- Hinge pin for one folding propeller blade of a spraying drone.
- Datum: the underside of the propeller's hub; z runs up along the pin.
- Hub: aluminium, z = 0 to 5 mm, with a 6.0 mm hole right through. Its underside lies flat on the motor, so nothing may stick out there.
- Cover plate: aluminium, z = 17.3 to 20.3 mm, hole 6.1 mm, screwed down on two posts. It is lifted off to change a blade.
- Blade: bronze bush of 8 mm bore and 10 mm length, centred at z = 11.6 mm. It turns by hand when the drone is folded, and trims itself in flight.
- Washers on the pin, both 16 mm across with an 8.4 mm hole: a nylon one under the blade, z = 5 to 6.6 mm, and a steel wave washer over it, z = 16.6 to 17.3 mm.
- Pull of the blade: 1.9 kN sideways at top speed.
- Wet, dusty, with fertiliser.
- 4,800 a year.

The pin is a short beam held at both ends. The lower hole takes about 840 N and the upper 1,060 N. Bending comes to about 107 MPa in the middle and 101 MPa at the lower shoulder, which 303 stainless bears. That grade also turns freely and runs well against bronze. Its sulphur makes it pit sooner than 304 under fertiliser with chloride, so the hub is rinsed after spraying, and a pitted pin is changed.

The middle is 7.95 mm across, 0.05 mm under the bush, so the blade swings freely with little rock. Both ends are 5.96 mm, which leaves shoulders that can't pass either hole. The pin is shut in between hub and plate and needs no clip, thread or press fit, and it lifts out once the plate is off.

The shouldered length is 12.2 mm in a gap of 12.3 mm, so the plate seats on its posts and not on the pin. The lower end stops 0.4 mm inside the hub, the upper one is flush, and both are chamfered for assembly.

CAD program (build123d, mm):

```python
"""Blade pin."""

from build123d import *

HUB_T = 5
HUB_PLATE_T = 3
WASHER_T = 1.6
WAVE_GAP = 0.7
ROOT_THICK = 10
PIN_D = 7.95
PIN_END = 6
HUB_TOP = HUB_T + WASHER_T + ROOT_THICK + WAVE_GAP


def outline(corners, plane=Plane.XY):
    """A face through corners (u, v) or (u, v, radius)."""
    face = Face(Wire.make_polygon([c[:2] for c in corners]))
    for u, v, *radius in corners:
        if radius and radius[0]:
            face = face.fillet_2d(radius[0], [face.vertices().sort_by_distance((u, v, 0))[0]])
    return plane * (face if face.normal_at().Z > 0 else -face)


def spun(profile, axis=Axis.Z, arc=360, start=0):
    """A solid of revolution from (radius, height) points."""
    solid = Solid.revolve(outline(profile, Plane.XZ), arc, Axis.Z).rotate(Axis.Z, start)
    across = Vector(0, 1, 0) if abs(axis.direction.X) > 0.9 else Vector(1, 0, 0)
    return solid.transform_shape(Plane(axis.position, across - axis.direction * across.dot(axis.direction), axis.direction).reverse_transform)


def turned(profile, axis=Axis.Z, arc=360, start=0, mode=Mode.ADD):
    add(spun(profile, axis, arc, start), mode=mode)


def blade_pin_profile():
    """Its shoulders are shut in between hub and plate."""
    end, r, low, high = (PIN_END - 0.04) / 2, PIN_D / 2, 0.4, HUB_TOP + HUB_PLATE_T
    return [(end - 0.4, low), (end, low + 0.4), (end, HUB_T), (r, HUB_T), (r, HUB_TOP - 0.1), (end, HUB_TOP - 0.1), (end, high - 0.4), (end - 0.4, high)]


profile = blade_pin_profile()
with BuildPart() as part:
    turned([(0, profile[0][1]), *profile, (0, profile[-1][1])])

result = part.part
```
